The plunger of a hand-operated oil pump. It slides in a 12 mm reamed steel bore. Heights are from the barrel's shoulder: the full bore runs from 4 mm up to 39 mm, and its mouth flares out to the top at 40 mm. An 8 mm cross pin drives the plunger from a lever whose two ears are 12.6 mm apart. The pin's centre moves between 50 and 64.4 mm. The lever tilts by 43° about the pin, and its front web passes 11 mm from the pin's centre.

Oil pushes up with as much as 7.4 kN at 650 bar. A link behind the lever also drags the pin sideways, by up to 1.1 kN at the top of the stroke. Sealing is by an 8.5 x 2 mm O-ring with a 1.2 mm nylon back-up ring. Thousands of strokes, always oily; 4,000 plungers a year.

Side load and sliding in a steel bore would score a soft plunger, so it is C45, turned and cross-drilled, then hardened and ground to 11.96 mm, a running clearance of 0.04 mm.

It is 51 mm long with the pin hole 43 mm above its lower end. At the bottom of the stroke that end stops 3 mm above the end of the bore. At the top about 17 mm is still guided. There the pin stands 25.4 mm above the full bore, and the sideways pull bends the plunger with 1.1 kN x 25.4 mm / 168 mm³ = 166 MPa.

The groove starts 3 mm from the lower end, with room for the O-ring and the back-up ring above it, on the side away from the pressure. Its root is 8.8 mm across. Oil also surrounds the land below the O-ring, so it loads the root with no more than its own pressure, 65 MPa. At the top of the stroke the bore holds the lower end against the sideways pull with 1.1 kN x 25.4 mm / 16.8 mm = 1.66 kN. That acts 6.1 mm below the groove's upper side and bends the root with 1.66 kN x 6.1 mm / 66.9 mm³ = 152 MPa. Together they make about 217 MPa, less than half the yield strength of hardened C45.

Only 8 mm of head stands above the pin's centre, so its corners stay within 10 mm of the pin and the tilting web clears them. Both ends are chamfered 0.8 mm. The 8.1 mm hole lets the pin turn.

The part in build123d (millimetres):

```python
"""Plunger. Here z = 0 is its lower end, not the barrel's shoulder."""

from build123d import *

play = 0.08
backup_t = 1.2
groove_depth, groove_w = {1.5: 1.15, 1.8: 1.55, 2: 1.6, 2.65: 2.35}, {1.5: 2, 1.8: 2.4, 2: 2.7, 2.65: 3.6}  # O-ring grooves by cord
plunger_d, plunger_len, plunger_head, plunger_seal_z, plunger_chamfer = 12, 51, 8, 3, 0.8
pivot_hole = 8.1
BOTTOM = (Align.CENTER, Align.CENTER, Align.MIN)


def tube(outside, inside, length):
    with BuildPart(mode=Mode.PRIVATE) as piece:
        Cylinder(outside / 2, length, align=BOTTOM)
        Cylinder(inside / 2, length, align=BOTTOM, mode=Mode.SUBTRACT)
    return piece.part


def cross_holes(plane, d, *places):
    """Through holes square to a plane of the piece in hand."""
    return [(plane.location * Pos(*place)) * Solid.make_cylinder(d / 2, 200, Plane.XY.offset(-100)) for place in places]


def seal_groove(d, cord, z, backup=0):
    """Cutter for an O-ring's groove in a piece that runs in a bore of d."""
    return Pos(0, 0, z) * tube(d + 1, d - 2 * groove_depth[cord], groove_w[cord] + backup)


with BuildPart() as plunger:
    Cylinder((plunger_d - play / 2) / 2, plunger_len, align=BOTTOM)
    chamfer(plunger.edges().filter_by(GeomType.CIRCLE), plunger_chamfer)
    add(seal_groove(plunger_d, 2, plunger_seal_z, backup_t), mode=Mode.SUBTRACT)
    add(cross_holes(Plane.YZ, pivot_hole, (0, plunger_len - plunger_head)), mode=Mode.SUBTRACT)

result = plunger.part
```
